- Lets a 9 kg camera head turn endlessly about a fixed upright shaft, outdoors. 200 a year.
- Datum: underside of the head's base plate; up positive.
- Base plate: 10 thick, with a 42 bore and four M4 screws from above on a circle of 52.
- Bearings: two of 25 × 37 × 7. The lower one stands on a shaft shoulder at -37. A spring presses with 80 N on the upper one's inner ring, at +10.
- Fixed neck round it: bore 72. Its lip seal, 60 × 80 × 8, lies from -9 to -1.
- Load: 250 N sideways at +89.
- Speed: 60 degrees a second.

A side push of 250 N loads the bearings by leverage, so I set them well apart, 40 mm between centres. The upper then carries 250 × 122.5/40 = 766 N and the lower 516 N.

The hub is turned from 6061-T6 bar. Each 37 mm seat is 7 deep and ends at a 33 mm bore. Those two shoulders pass the spring's 80 N from the upper outer ring to the lower one, and no nut is needed.

Above the base's underside the hub steps down to a 42 mm spigot, which centres the head. The spigot's wall is only 2.5 mm round the upper bearing, but the base plate backs it up.

The outside is 60 mm, the seal's size, and is hard anodised because the lip would wear bare aluminium. Four blind M4 threads leave 2 mm of metal under that surface.

The part in OpenSCAD (millimetres):

```openscad
// Pan hub, upright; z = 0 is its lower end, 37 below the underside of the head's base plate.

$fn = 96;
eps = 0.01;

PITCH = 0.7;  // ISO metric: coarse for screws
CORE = 3.3;  // tap drill

GRIP = 0.02;
HEAD_BOTTOM = 1027;
PAN_SEAL = [60, 80, 8];
HEAD_BEARING = [25, 37, 7, 28.8];
PAN_HUB_FROM = 990;
PAN_HUB_PILOT = 42;
PAN_HUB_SCREWS = [52, 4, 45];  // diameter, count, start
BASE_T = 10;
BASE_TOP = HEAD_BOTTOM + BASE_T;

PAN_HUB_L = BASE_TOP - PAN_HUB_FROM;
SHOULDER = PAN_HUB_L - BASE_T;
PILOT = PAN_HUB_PILOT - 0.03;
SEAT = HEAD_BEARING[1] - GRIP;
SEAT_L = HEAD_BEARING[2];

// (diameter, z) points that rise along z
PAN_HUB_OUT = [
    [PAN_SEAL[0] - 2, 0], [PAN_SEAL[0], 1], [PAN_SEAL[0], SHOULDER],
    [PILOT, SHOULDER], [PILOT, PAN_HUB_L - 0.5], [PILOT - 1, PAN_HUB_L]
];
PAN_HUB_IN = [
    [SEAT + 0.8, 0], [SEAT, 0.4], [SEAT, SEAT_L],
    [33, SEAT_L], [33, PAN_HUB_L - SEAT_L],
    [SEAT, PAN_HUB_L - SEAT_L], [SEAT, PAN_HUB_L - 0.4], [SEAT + 0.8, PAN_HUB_L]
];

// A round piece from its half section. Both lists hold (diameter, z) and rise along z.
module turned(outside, inside)
    rotate_extrude()
        polygon([
            for (p = outside) [p[0] / 2, p[1]],
            for (i = [len(inside) - 1 : -1 : 0]) [inside[i][0] / 2, inside[i][1]]
        ]);

module ring(diameter, count, start = 0)
    for (k = [0 : count - 1])
        rotate(start + 360 * k / count)
            translate([diameter / 2, 0, 0])
                children();

// A hole that runs down the z axis.
module drill(diameter, depth)
    translate([0, 0, -depth])
        cylinder(d = diameter, h = depth + eps);

// A blind thread at its major diameter; under it the tap drill runs on for three pitches.
module tap(size, depth) {
    drill(size, depth);
    drill(CORE, depth + 3 * PITCH);
}

difference() {
    turned(PAN_HUB_OUT, PAN_HUB_IN);
    translate([0, 0, SHOULDER])
        ring(PAN_HUB_SCREWS[0], PAN_HUB_SCREWS[1], PAN_HUB_SCREWS[2])
            tap(4, 12);
}
```
